A robot's track is a 35 mm wide HTD 8M timing belt, and its 28-tooth drive wheel is built from two toothed halves with a guide ring between them; this is the half next to the hull. Distances run outward from its inner face. The ring, 36 mm in bore, lies from 11 to 19 mm. A fixed bearing nose, 30 mm in diameter, comes through from the hull side and ends at 16 mm, and a boss of the outer half ends at 16.5 mm inside the ring. M4 screws from the outer half arrive on a 43 mm circle at 0, 120 and 240° and end at 3.8 mm; a 3 mm dowel at 60° on that circle sets the angle between the halves. The belt meshes with both, so their grooves must line up; the outer half has one at 0°. The wheel passes 3.3 N m and sees 900 N for a moment at door sills. 400 a year, for dusty floors.

The piece is a toothed ring around a nose that doesn't turn, so everything happens between 30 mm and the tooth roots. I turn it from 6061-T6 bar, then drill it and mill the 28 grooves straight through, and anodise it against wear from dust.

The bore is 32 mm, 1 mm clear of the nose all round. The toothed band is 11 mm wide and 69.9 mm across, up to the guide ring's face. From there a spigot, 35.96 mm in diameter and 5 mm long, centres the ring. It ends level with the nose and 0.5 mm short of the outer half's boss, so the screws clamp the ring and not the spigot. Its wall is 2 mm thick.

The three M4 threads run through the band, and the screws hold in 7.2 mm of it. The dowel's hole is 2.98 mm for a press fit, so the pin stays here when the wheel is taken apart.

The model, in CadQuery:

```python
"""Drive rim."""

import math
import cadquery as cq

LEAD = 0.4  # lead-in chamfer
PILOT_PLAY = 0.04
M4 = 4
PITCH = 8
CORD_DEPTH, TOOTH_H, TOOTH_R = 0.686, 3.38, 2.55
END_TEETH, ROAD_TEETH = 28, 24
BAND_W = 11
GROOVE_R, TIP_R = 2.75, 0.8
SCREW_CIRCLE = {END_TEETH: 43, ROAD_TEETH: 35}
SPIGOT_D = {END_TEETH: 36, ROAD_TEETH: 28}
WHEEL_SCREWS = 3
DOWEL_ANGLE = 60
DOWEL_PRESS = 2.98


def pitch_r(teeth):
    return teeth * PITCH / math.tau


def tip_r(teeth):
    return pitch_r(teeth) - CORD_DEPTH


def groove_centre_r(teeth):
    return tip_r(teeth) - TOOTH_H + TOOTH_R


NOSE_ROOM = 32
DRIVE_SPIGOT_L = 5


def polar(radius, angle):
    return radius * math.cos(math.radians(angle)), radius * math.sin(math.radians(angle))


def wheel_screws(teeth):
    return [polar(SCREW_CIRCLE[teeth] / 2, k * 360 / WHEEL_SCREWS) for k in range(WHEEL_SCREWS)]


def dowel_place(teeth):
    return polar(SCREW_CIRCLE[teeth] / 2, DOWEL_ANGLE)


def from_axis(edge):
    centre = edge.Center()
    return math.hypot(centre.x, centre.y)


def toothed_band(teeth):
    """HTD 8M pulley teeth."""
    grooves = (
        cq.Workplane("XY")
        .polarArray(groove_centre_r(teeth), 0, 360, teeth)
        .circle(GROOVE_R)
        .extrude(BAND_W)
    )
    return (
        cq.Workplane("XY")
        .circle(tip_r(teeth))
        .extrude(BAND_W)
        .cut(grooves)
        .edges("|Z")
        .filter(lambda e: abs(from_axis(e) - tip_r(teeth)) < 1e-4)
        .fillet(TIP_R)
    )


def spigot_r(teeth):
    return (SPIGOT_D[teeth] - PILOT_PLAY) / 2


teeth = END_TEETH

result = (
    toothed_band(teeth)
    .faces(">Z")
    .workplane(origin=(0, 0, 0))
    .circle(spigot_r(teeth))
    .extrude(DRIVE_SPIGOT_L)
    .faces(">Z")
    .workplane(origin=(0, 0, 0))
    .hole(NOSE_ROOM)
    .faces("<Z or >Z")
    .edges()
    .filter(lambda e: from_axis(e) < 1)
    .chamfer(LEAD)
    .faces(">Z")
    .workplane(origin=(0, 0, 0))
    .pushPoints(wheel_screws(teeth))
    .hole(M4)
    .faces(">Z")
    .workplane(origin=(0, 0, 0))
    .pushPoints([dowel_place(teeth)])
    .hole(DOWEL_PRESS)
)
```
